- The control panel on top of a floor sweeper.
- Datum: floor under the drive axle; x left, y rearward, z up, in mm.
- Stands in a recess of the deck, about 369 × 479 at its floor, z 570, open in the middle over a fan (top z 548), with M4 threads at (±132, −120) and (±122, 100). Screwed from above.
- Touch screen: 226 × 132 face, centred at y −98, fitted from below.
- Stop button at (−88, 172), 44 deep behind its panel; main switch at (90, 168), 40 deep; charging socket at (0, 168), 32 deep, 6 high, under the lid. All take 22.3 holes.
- A flat 3 mm lid covers the top and lifts at the front. Its two 40 mm hinges are at x ±38, y 232, and need 6 mm below the lid.
- Nothing but the stop button may stand much above z 630.
- Hands, dust, the odd spilt drink.
- 1,000 sets a year.

The stop button sets the height. It reaches 44 mm behind its panel, and cables have to turn under it. With the panel face at z 627 and the fan's top at 548, 35 mm remains below the button.

It is one hollow ABS moulding with 3 mm walls. The sides flare 6 degrees toward the foot, which gives draft and leaves about 1 mm to the recess. All wells and trays open upward, so the mould pulls straight.

The top has a 3 mm rebate, so the lid lies flush at z 630. A tray 8 mm deep sinks the charging socket, whose cap would otherwise hold the lid up. A scoop 10 mm deep at the front edge lets a finger under the lid, and two 6 mm pockets take the hinges. There is one more shallow tray behind the screen.

Four tapered wells lead the screws down to a 3 mm floor on the deck. The screen's opening is 0.3 mm clear all round.

The model, in build123d:

```python
"""Console."""

import functools
import math
from build123d import *

COVER_WALL = 3
CONSOLE_PLAN = [(0, -214, 900), (174, -208, 80), (178, 20, 900), (156, 228, 100), (0, 258, 400)]
CONSOLE_Z, TRAY_Z, CONSOLE_DRAFT, LID_T, LID_INSET = 630, 570, 6, 3, 14
CONSOLE_WELLS = [(132, -120), (122, 100)]
FINGER_SCOOP = (60, 36, 10)
SCREEN, SCREEN_Y = (226, 132), -98
STOP_AT, KEY_AT = (-88, 172), (90, 168)
REAR_TRAY_Y, CONSOLE_TRAY_DEPTH = 168, 8
LID_HINGE_X = 38
LID_HINGE_Y = 232
LID_HINGE_HALF = 20
Z = Vector(0, 0, 1)
SIDES = (1, -1)
CUT = Mode.SUBTRACT
UP = (Align.CENTER, Align.CENTER, Align.MIN)


def tan(a):
    return math.tan(math.radians(a))


def both(half):
    """A symmetric list of corners from those at x >= 0."""
    return [*half, *((-p[0], *p[1:]) for p in reversed(half) if p[0])]


def box2(w, h, r=0, at=(0, 0)):
    return [(at[0] + i * w / 2, at[1] + j * h / 2, r) for i, j in ((1, -1), (1, 1), (-1, 1), (-1, -1))]


def outline(corners, inset=0):
    """A face from corners (u, v) or (u, v, radius), drawn in by inset."""
    points = [Vector(c[0], c[1]) for c in corners]
    sense = math.copysign(1, sum(a.cross(b).Z for a, b in zip(points, points[1:] + points[:1])))
    stops = []
    for k, corner in enumerate(corners):
        come, go = (points[k] - points[k - 1]).normalized(), (points[(k + 1) % len(points)] - points[k]).normalized()
        turn = math.atan2(come.cross(go).Z, come.dot(go))
        point = points[k] + Z.cross(come + go) * (sense * inset / (1 + come.dot(go)))
        r = corner[2] - inset * math.copysign(1, turn * sense) if len(corner) > 2 and corner[2] else 0
        if r < 0.01 or abs(turn) < 1e-6:
            stops.append([point])
        else:
            reach = r * math.tan(abs(turn) / 2)
            stops.append([point - come * reach, point + (go - come).normalized() * (math.hypot(r, reach) - r), point + go * reach])
    edges = []
    for stop, following in zip(stops, stops[1:] + stops[:1]):
        if len(stop) == 3:
            edges.append(Edge.make_three_point_arc(*stop))
        if (following[0] - stop[-1]).length > 1e-6:
            edges.append(Edge.make_line(stop[-1], following[0]))
    return Face(Wire(edges))


def obround(w, h, at=(0, 0)):
    return box2(w, h, min(w, h) / 2, at)


PLAN = Plane.XY
FRONT = Plane.XZ


def level(plane, at):
    """The plane moved to a coordinate; on FRONT that coordinate is y."""
    return plane.offset(-at if plane is FRONT else at)


def pad(plane, corners, start, end, mode=Mode.ADD, inset=0):
    """Extrudes an outline between two levels."""
    way = level(plane, end).origin - level(plane, start).origin
    extrude(level(plane, start) * outline(corners, inset), amount=way.length, dir=way.normalized(), mode=mode)


def taper(plane, *sections, mode=Mode.ADD):
    """A ruled loft through sections (level, corners, inset)."""
    loft([level(plane, at) * outline(corners, inset) for at, corners, inset in sections], ruled=True, mode=mode)


def rods(places, d, start, end, mode=Mode.ADD, d_end=None):
    """A cylinder, or a cone that ends at d_end, along the z axis of each place."""
    low, high = (d, d_end) if start < end else (d_end, d)
    with Locations(*[(p if isinstance(p, Location) else Pos(*p)) * Pos(0, 0, min(start, end)) for p in places]):
        if d_end is None:
            Cylinder(d / 2, abs(end - start), align=UP, mode=mode)
        else:
            Cone(low / 2, high / 2, abs(end - start), align=UP, mode=mode)


def holes(places, d, start=-20, end=20):
    rods(places, d, start, end, CUT)


WELLS = [(s * x, y) for x, y in CONSOLE_WELLS for s in SIDES]
LID_Z = CONSOLE_Z - LID_T


@functools.cache
def console_body(wall=0):
    """The console with its rebate for the lid, the scoop for a finger under it, its two trays and its four screw wells."""
    plan, flare = both(CONSOLE_PLAN), (CONSOLE_Z - TRAY_Z + 5) * tan(CONSOLE_DRAFT)
    with BuildPart() as body:
        taper(PLAN, (TRAY_Z - 5, plan, wall - flare), (CONSOLE_Z - 3 - wall / 2, plan, wall - 0.3), (CONSOLE_Z - wall, plan, wall + 3 - wall / 2))
        taper(PLAN, (LID_Z - wall, plan, LID_INSET - 1.5 - wall), (CONSOLE_Z + 1, plan, LID_INSET - 1.8 - wall), mode=CUT)
        for tray in (obround(104, 56, (0, 46)), box2(88, 76, 26, (0, REAR_TRAY_Y))):
            taper(PLAN, (LID_Z - CONSOLE_TRAY_DEPTH - wall, tray, 2 - wall), (LID_Z + 1, tray, -wall), mode=CUT)
        scoop = box2(*FINGER_SCOOP[:2], 10, (0, CONSOLE_PLAN[0][1] + 11))
        taper(PLAN, (LID_Z - FINGER_SCOOP[2] - wall, scoop, 3 - wall), (CONSOLE_Z + 1, scoop, -wall), mode=CUT)
        for s in SIDES:
            seat = box2(2 * LID_HINGE_HALF + 2, 22, 2, (s * LID_HINGE_X, LID_HINGE_Y - 6))
            taper(PLAN, (LID_Z - 6 - wall, seat, -wall), (CONSOLE_Z + 1, seat, -wall - 0.4), mode=CUT)
        rods(WELLS, 11 + 1.6 * wall, TRAY_Z + 3 - 2 * wall, CONSOLE_Z, CUT, 14 + 1.6 * wall)
    return body.part


HINGE_HOLES = [(k * 15, -11) for k in SIDES]
HINGE_SCREWS = [Pos(s * LID_HINGE_X + u, LID_HINGE_Y + v, LID_Z - 4.5) for s in SIDES for u, v in HINGE_HOLES]
CHARGE_SOCKET = Pos(0, REAR_TRAY_Y, LID_Z - CONSOLE_TRAY_DEPTH)

with BuildPart() as console:
    add(console_body())
    add(console_body(COVER_WALL), mode=CUT)
    pad(PLAN, box2(500, 700), TRAY_Z - 10, TRAY_Z, CUT)
    pad(PLAN, box2(SCREEN[0] + 0.6, SCREEN[1] + 0.6, 2, (0, SCREEN_Y)), LID_Z - 5, CONSOLE_Z, CUT)
    holes([(*STOP_AT, LID_Z), (*KEY_AT, LID_Z), CHARGE_SOCKET], 22.3, -5, 1)  # IEC 60947-5-1 panel hole
    holes([(x, y, TRAY_Z) for x, y in WELLS], 4.5, -1, 4)
    holes(HINGE_SCREWS, 3.4, -6, 0)

result = console.part
```
